When a fitter offers a plug-in box up to a busway outlet he can't see the contacts, so a pin has to find the outlet first. It only guides; he carries the weight.

The outlet has a single locating hole for a 10 mm pin. Your pin mounts on the flat underside of the box, through 4 mm of steel with a 6.6 hole, and an M6 lock nut up to 8 mm high goes on inside. From that underside the outlet's face is 8.5 away, and the first contact to make, the earth, ends 41.5 away. I want the pin well into its hole before the earth touches.

The nut will be tightened with nothing else to hold the pin. Indoor use, 2,000 a year.

Length follows from the earth contact: at 50 mm the pin leads it by 8.5 mm. The 10 mm diameter is the bar's own size, so the lathe only has to round the nose, turn the stud and part off. Free-cutting steel 11SMnPb30 suits that, with zinc against rust.

The nose has a 4 mm radius, which leaves a flat only 2 mm across, so the pin slides into the hole from a few millimetres off. At the other end the 10 mm shoulder seats against the steel round the 6.6 hole. The M6 stud is 13 long: 4 through the steel, up to 8 in the lock nut and 1 over. Its end is chamfered 0.7.

A lock nut drags all the way down and would spin a plain pin. A 3 mm cross hole, 35 below the shoulder, takes a tommy bar to hold it.

The model, in build123d:

```python
"""Guide pin."""

from build123d import *

PIN_D = 10
PIN_L = 50
PIN_NOSE_R = 4
PIN_STUD = 13
PIN_CHAMFER = 0.7
TOMMY_D, TOMMY_Z = 3, -35
UP = (Align.CENTER, Align.CENTER, Align.MIN)
DOWN = (Align.CENTER, Align.CENTER, Align.MAX)

with BuildPart() as pin:
    Cylinder(PIN_D / 2, PIN_L, align=DOWN)
    fillet(pin.edges().sort_by(Axis.Z)[0], PIN_NOSE_R)
    Cylinder(6 / 2, PIN_STUD, align=UP)
    chamfer(pin.edges().sort_by(Axis.Z)[-1], PIN_CHAMFER)
    with Locations(Location((0, 0, TOMMY_Z), (90, 0, 0))):  # for a tommy bar, while the nut is tightened
        Hole(TOMMY_D / 2)

result = pin.part
```
